Front cover of a prosthetic palm, five a year. Datum: the wrist bends about y = 0, z = 63; z runs to the fingers, x to the little finger, the palm faces −y.

It closes on the frame at y = −8. The frame has 2.3 mm holes, reached from behind, at (x, z) = (−15.5, 64), (26, 69), (31.5, 99) and (−12, 129.5), each with a 4 mm recess 0.8 deep.

Behind it a crank and a rod's leg sweep out to y = −20.8, between x = 18.6 and 28.4, round z = 101. The leg must be kept from sliding off its pin toward +x. The rod's three arms leave upward to knuckles at x = −7, 10.5 and 28, on steps at z = 137.9, 131.4 and 119.9. On the thumb's side the boss of the index finger's shaft, 7.2 mm across at y = −7, z = 123, reaches in to x = −12.6, and the thumb's lead, three 1 mm cores, comes through the wall at y = −15, z = 108.5.

In front, the closed middle fingertip comes to about y = −24 at z = 112. The rear of the thumb's base turns within 12.5 mm of x = −27, y = −18.5. The wrist block's top is at z = 50.5; the hand bends 30° toward it. Two ears of the block, 5 mm in radius at the bend axis and between x = 5.5 and 9 on either side, reach into the heel, as does the frame's rotor between them, 18 mm in radius and 10.5 wide. A gripped object presses with up to 23 N.

The cover is squeezed between a sweeping crank and a closing fingertip, so its wall has to be thin: 1.8 mm, and 2.8 behind the flat middle, where objects press. Its face, sunk by 0.4 mm there, falls back to about y = −22 where the fingertip comes.

Such a free shape at five a year is a resin print, made rim down so that the supports stand inside and the face stays clean.

Screws come from behind, so none shows in the palm. Each enters a boss with a 3.8 mm spigot, which locates the cover in the frame's recess.

A pad inside stands at x = 28.9, 0.5 mm beside the leg, from z = 95 to 106, and keeps it on its pin. A sloped lead-in lets the cover slide on past the leg.

The heel is cut to a 12.2 mm radius about the bend axis, which clears the wrist block by 0.3. The upper edge is slotted for the rod's arms and steps down with the knuckles. A raised heel and a shallow crease shape the face.

CAD program (CadQuery, mm):

```python
"""Palm cover."""

import math
import cadquery as cq

GAP = 0.25                                  # between printed faces that slide
SMALL_PILOT = 1.6
BOSS, DOWEL_D, DOWEL_H = 5.4, 3.8, 0.8      # screw bosses, and the spigots on them that locate a cover
MICRO_TOP, MICRO_SPLINE_H = 26.3, 4.8
HORN_ROOF = 0.6
HORN_COVER = 1.6
WRIST_ROWS = [(21.4, 22.2), (22.3, 44.5), (19.5, 50.5)]       # radius and height
BEND_Z = 63
BEND_RANGE = (-45, 30)
HEEL_R = 12.2
EAR_R, EAR_FOOT, EAR_X, EAR_FILLET = 5, 7, (5.5, 9), 3        # the whole hand hangs on the two ears, so their flanks run round into the block
ROTOR_R = 18
ROTOR_HALF = 5.25
ROTOR_MARGIN = 22
TONGUE = (6, 11)
TONGUE_Z = (68.4, 75.4)
FRONT_Y = -8
COVER_ROWS = [(z, x0, x1, y0, FRONT_Y, n) for z, x0, x1, y0, n in [
    (52, -16, 17.5, -15, 3), (56, -20, 22.5, -19.5, 3), (61, -21, 27, -23, 3), (67, -18.3, 30.5, -24.6, 3), (73, -15.3, 33, -25, 3.2), (80, -13.9, 34.3, -25, 3.6), (87, -13.3, 35.2, -24, 3.5),
    (104, -13.3, 35.9, -24, 3.6), (114, -15.5, 35.5, -23, 3.4), (124, -15.7, 33.5, -21.5, 3.4), (139, -15.7, 26, -19.5, 3.6)]]
COVER_WALL = 1.8
HEEL_RISE, HEEL_OUTLINE = 1.2, [(-40, 45), (21, 45), (21, 82), (-11, 82), (-40, 58)]       # the raised heel, seen from the front
PALM_PANEL, PANEL_DEPTH = ((-4, 17.5), (86, 119.5)), 0.4        # the sunk field in the middle of the palm
CREASE, CREASE_WIDTH, CREASE_DEPTH = [(4, 104), (9.4, 87), (12.6, 65)], 0.9, 0.3      # the line that runs down the palm and over the heel
HEEL_BEVEL = [(-21.1, 60), (-26.9, 68)]     # the band along the heel's lower edge, seen from the side
PANEL_WALL, PANEL_MARGINS = 2.8, (1, 7)     # the wall behind the sunk field, which runs on under the heel
SCALLOP, SCALLOP_R = (10, 122.5), 7         # where the cover's edge sweeps down to the little finger
KNUCKLE_ROOM = 8.1
THUMB_BAY_X = -13.3
COVER_SCREWS = [(-15.5, 64), (26, 69), (31.5, 99), (-12, 129.5)]
THUMB_LEAD_HOLE = (-15, 108.5)
KNUCKLE_Y, FINGER_PITCH = -7, 17.5
KNUCKLES = {name: (-7 + k * FINGER_PITCH, KNUCKLE_Y, z) for k, (name, z) in enumerate([("middle", 146), ("ring", 139.5), ("little", 128)])}
CRANK_R = 6
ARM_X = (-1, 2.6)
FORK_X = (-5.6, 1)
LEG_X = (25.2, 28.4)
GUIDE_X, GUIDE_Z, GUIDE_LEAD = LEG_X[1] + 2 * GAP, (95, 106), (1.5, 4)      # a pad in the palm cover keeps the leg on the crank's pin; its lead-in
BEAM_Y = (-3.4, 0.6)                        # the rod's depth along y, from the pins at its arms' ends
INDEX_KNUCKLE = (-26.5, KNUCKLE_Y, 123)
DRUM_HALF = 9.35
INDEX_LUG_R = 3.6
SHAFT_BOSS_X = -12.6
THUMB_SERVO_Z = 78.7
FAR = 200
ALL = (-FAR, FAR)
Y = cq.Vector(0, 1, 0)


def turn(r, angle, about=(0, 0)):
    """The point (y, z) that lies r from about, turned from z toward the palm."""
    return about[0] - r * math.sin(math.radians(angle)), about[1] + r * math.cos(math.radians(angle))


WRIST_TOP = WRIST_ROWS[-1][1]
EAR_LEAN = math.degrees(math.asin((EAR_FOOT - EAR_R) / (BEND_Z - WRIST_TOP + 1)))
EAR_FLANK = (turn(EAR_R, 90 - EAR_LEAN, (0, BEND_Z))[1] - WRIST_TOP) / math.cos(math.radians(EAR_LEAN))
LEDGE_Z = THUMB_SERVO_Z + MICRO_TOP + MICRO_SPLINE_H + HORN_ROOF + HORN_COVER


def block(x, y, z):
    """A box between two values of x, of y and of z."""
    return cq.Workplane("XY", origin=(x[0], y[0], z[0])).box(x[1] - x[0], y[1] - y[0], z[1] - z[0], centered=False)


def section(z, x0, x1, y0, y1, n):
    """The outline across z, with a flat face at y1. n: 2 an ellipse, 4 nearly square."""
    x, half, high = (x0 + x1) / 2, (x1 - x0) / 2, y0 - y1
    turns = [k * math.pi / 400 for k in range(401)]
    fine = [cq.Vector(x + half * math.copysign(abs(math.cos(t)) ** (2 / n), math.cos(t)), y1 + high * round(math.sin(t), 12) ** (2 / n), z) for t in turns]
    run = [0]
    for a, b in zip(fine, fine[1:]):
        run.append(run[-1] + (b - a).Length)
    points = [fine[0]]
    for k in range(1, 12):
        s = run[-1] * k / 12
        i = sum(r <= s for r in run) - 1
        points.append(fine[i] + (fine[i + 1] - fine[i]) * ((s - run[i]) / (run[i + 1] - run[i])))
    points.append(fine[-1])
    ways = [Y * math.copysign(run[-1] / 12, way * high) for way in (1, -1)]
    return cq.Wire.assembleEdges([
        cq.Edge.makeLine(cq.Vector(x0, y1, z), cq.Vector(x1, y1, z)),
        cq.Edge.makeSpline(points, tangents=ways, parameters=list(range(13)), scale=False),
    ])


def even(rows, count=22):
    """Rows at even steps, on curves that pass through the given ones and never overshoot them."""
    steps = [math.hypot(b[0] - a[0], max(abs(v - u) for u, v in zip(a[1:5], b[1:5]))) for a, b in zip(rows, rows[1:])]
    rates = [[(v - u) / h for u, v in zip(a, b)] for a, b, h in zip(rows, rows[1:], steps)]
    slopes = [rates[0], *([2 * p * q / (p + q) if p * q > 0 else 0 for p, q in zip(a, b)] for a, b in zip(rates, rates[1:])), rates[-1]]
    for i in range(count):
        s, k = i * sum(steps) / (count - 1), 0
        while k < len(steps) - 1 and s > steps[k]:
            s, k = s - steps[k], k + 1
        t, h = s / steps[k], steps[k]
        yield [a + (b - a) * t * t * (3 - 2 * t) + h * t * (1 - t) * ((1 - t) * p - t * q) for a, b, p, q in zip(rows[k], rows[k + 1], slopes[k], slopes[k + 1])]


def body(rows):
    """A smooth solid along z through rows."""
    return cq.Workplane(obj=cq.Solid.makeLoft([section(*row) for row in even(rows)]))


def inset(rows, wall):
    """The rows of the room inside a wall. The flat face moves out by 1, so that the room is open there."""
    out = []
    for k, row in enumerate(rows):
        a, b = rows[max(k - 1, 0)], rows[min(k + 1, len(rows) - 1)]
        step = lambda i: wall * math.hypot(1, (b[i] - a[i]) / (b[0] - a[0]))
        out.append((row[0], row[1] + step(1), row[2] - step(2), row[3] + step(3), row[4] + 1, row[5]))
    return out


def rotor_room():
    """The room in which the rotor turns."""
    start, end = 180 - BEND_RANGE[1] - ROTOR_MARGIN, 180 - BEND_RANGE[0] + ROTOR_MARGIN
    centre = (0, BEND_Z + 2 * GAP)
    half, depth = TONGUE[1] / 2 + GAP, ROTOR_HALF + GAP
    disc = cq.Workplane("YZ", origin=(-depth, 0, BEND_Z)).circle(ROTOR_R + GAP).extrude(2 * depth)
    return (
        cq.Workplane("YZ", origin=(-depth, 0, 0))
        .polyline([centre, *(turn(60, start + (end - start) * k / 4, centre) for k in range(5))])
        .close()
        .extrude(2 * depth)
        .intersect(disc)
        .union(block((-depth, depth), (-half, half), (BEND_Z - 8, TONGUE_Z[0])))
    )


def heel_room(wall=0):
    """What may stand of the palm so that its heel clears the wrist block at every bend."""
    r, centre = HEEL_R - wall, (0, BEND_Z)
    back, front = (turn(r, 180 - angle, centre) for angle in BEND_RANGE)
    rear, fore = turn(60, -90 - BEND_RANGE[0], back), turn(60, 90 - BEND_RANGE[1], front)
    return (
        cq.Workplane("YZ", origin=(-FAR, 0, 0))
        .moveTo(*front)
        .lineTo(*fore)
        .lineTo(fore[0], FAR)
        .lineTo(rear[0], FAR)
        .lineTo(*rear)
        .lineTo(*back)
        .threePointArc((0, BEND_Z - r), front)
        .close()
        .extrude(2 * FAR)
    )


def wrist_pocket():
    """The room in the heel for rotor and ears. The ears' flanks stop on its ends."""
    front, back = 180 - BEND_RANGE[1] - EAR_LEAN, 180 - BEND_RANGE[0] + EAR_LEAN
    fore, rear = turn(EAR_R, front - 90, (0, BEND_Z)), turn(EAR_R, back + 90, (0, BEND_Z))
    feet = turn(EAR_FLANK, front, fore), turn(EAR_FLANK, back, rear)
    half = EAR_X[1] + 0.3
    return (
        cq.Workplane("YZ", origin=(-half, 0, 0))
        .polyline([fore, feet[0], turn(EAR_FILLET, 90 - BEND_RANGE[1], feet[0]), (0, 30), turn(EAR_FILLET, -90 - BEND_RANGE[0], feet[1]), feet[1], rear])
        .close()
        .extrude(2 * half)
        .edges("|X")
        .filter(lambda e: min(math.dist((e.Center().y, e.Center().z), foot) for foot in feet) < 0.01)
        .fillet(EAR_FILLET)
        .union(cq.Workplane("YZ", origin=(-half, 0, BEND_Z)).circle(EAR_R + 0.3).extrude(2 * half))
        .union(rotor_room())
    )


def finger_rooms():
    """The steps on which the fingers stand, as the room above them."""
    x = INDEX_KNUCKLE[0] + DRUM_HALF + 0.4
    rooms = block((-FAR, x), (-FAR, 0), (LEDGE_Z, FAR))
    rooms = rooms.union(block((x, 0), (-FAR, 0), (KNUCKLES["middle"][2] - KNUCKLE_ROOM, FAR)))
    for x, _, z in KNUCKLES.values():
        rooms = rooms.union(block((x - FINGER_PITCH / 2, FAR), (-FAR, 0), (z - KNUCKLE_ROOM, FAR)))
    return rooms


def palm_field(depth, margins=(0, 0)):
    """The middle of the palm with margins along x and z, down to that depth under the cover's face."""
    return (
        cq.Workplane("XZ", origin=(0, FRONT_Y, 0))
        .center(*(sum(span) / 2 for span in PALM_PANEL))
        .rect(*(span[1] - span[0] + 2 * margin for span, margin in zip(PALM_PANEL, margins)))
        .extrude(FAR)
        .edges("|Y")
        .fillet(2)
        .cut(body(inset(COVER_ROWS, depth)))
    )


def palm_crease(depth):
    """The crease, in a face that lies at that depth under the cover's own."""
    return (
        cq.Workplane("XZ", origin=(0, FRONT_Y, 0))
        .moveTo(*CREASE[0])
        .threePointArc(*CREASE[1:])
        .offset2D(CREASE_WIDTH / 2)
        .extrude(FAR)
        .cut(body(inset(COVER_ROWS, depth + CREASE_DEPTH)))
    )


heel = (
    cq.Workplane("XZ", origin=(0, FRONT_Y, 0))
    .polyline(HEEL_OUTLINE)
    .close()
    .extrude(FAR)
    .edges("|Y")
    .edges(">Z")
    .fillet(4)
)
bevel = (
    cq.Workplane("YZ", origin=(-FAR, 0, 0))
    .polyline([*HEEL_BEVEL, (HEEL_BEVEL[1][0], HEEL_BEVEL[0][1])])
    .close()
    .extrude(2 * FAR)
)
cover = (
    body(inset(COVER_ROWS, -HEEL_RISE))
    .intersect(heel)
    .cut(palm_crease(-HEEL_RISE))
    .union(body(COVER_ROWS))
    .intersect(heel_room())
    .cut(bevel)
    .cut(finger_rooms())
)

# sunk field
cover = cover.cut(palm_field(PANEL_DEPTH))
cover = cover.cut(palm_crease(PANEL_DEPTH).intersect(block(ALL, ALL, (HEEL_OUTLINE[2][1], FAR))))

room = (
    body(inset(COVER_ROWS, COVER_WALL))
    .cut(palm_field(PANEL_DEPTH + PANEL_WALL, PANEL_MARGINS))
    .intersect(heel_room(COVER_WALL))
)
for x, _, z in KNUCKLES.values():
    room = room.cut(block((x - FINGER_PITCH / 2 - COVER_WALL, FAR), ALL, (z - KNUCKLE_ROOM - COVER_WALL, FAR)))
room = room.cut(cq.Workplane("XZ", origin=(0, FAR, 0)).pushPoints(COVER_SCREWS).circle((BOSS - 0.6) / 2).extrude(2 * FAR))
# guide of the rod's leg
guide = (
    cq.Workplane("XY", origin=(0, 0, GUIDE_Z[0]))
    .polyline([(GUIDE_X, -FAR), (GUIDE_X, FRONT_Y - GUIDE_LEAD[1]), (GUIDE_X + GUIDE_LEAD[0], FRONT_Y), (FAR, FRONT_Y), (FAR, -FAR)])
    .close()
    .extrude(GUIDE_Z[1] - GUIDE_Z[0])
)
cover = cover.cut(room.cut(guide))

for x, z in COVER_SCREWS:
    dowel = cq.Solid.makeCone(DOWEL_D / 2, DOWEL_D / 2 - 0.3, DOWEL_H, cq.Vector(x, FRONT_Y, z), Y)
    cover = cover.union(cq.Workplane(obj=dowel))
cover = cover.cut(cq.Workplane("XZ").pushPoints(COVER_SCREWS).circle(SMALL_PILOT / 2).extrude(6.2 - FRONT_Y))

# slot for the rod's arms, notches for the fork on its middle arm and for the index shaft's boss, and the scallop
first, last = KNUCKLES["middle"], KNUCKLES["little"]
cover = cover.cut(block((first[0] + ARM_X[0] - 0.7, last[0] + ARM_X[1] + 0.7), (KNUCKLE_Y - CRANK_R + BEAM_Y[0] - 0.5, 0), (last[2] - KNUCKLE_ROOM - 2 * COVER_WALL, FAR)))
cover = cover.cut(block((first[0] + FORK_X[0] - 0.5, first[0] + ARM_X[0]), ALL, (first[2] - KNUCKLE_ROOM - 5.4, FAR)))
cover = cover.cut(
    cq.Workplane("YZ", origin=(SHAFT_BOSS_X + GAP, 0, 0))
    .center(*INDEX_KNUCKLE[1:])
    .circle(INDEX_LUG_R + GAP)
    .extrude(-FAR)
)
cover = cover.cut(
    block((SCALLOP[0], SCALLOP[0] + FAR), (-FAR, 0), (SCALLOP[1], SCALLOP[1] + FAR))
    .edges("|Y")
    .fillet(SCALLOP_R)
)

# way of the thumb's lead
lead_run = FRONT_Y + 1 - THUMB_LEAD_HOLE[0]
cover = cover.cut(
    cq.Workplane("YZ", origin=(THUMB_BAY_X - 5, 0, 0))
    .center(THUMB_LEAD_HOLE[0] + lead_run / 2, THUMB_LEAD_HOLE[1])
    .slot2D(lead_run + 4, 4)
    .extrude(8)
)
cover = cover.cut(wrist_pocket())

result = cover
```
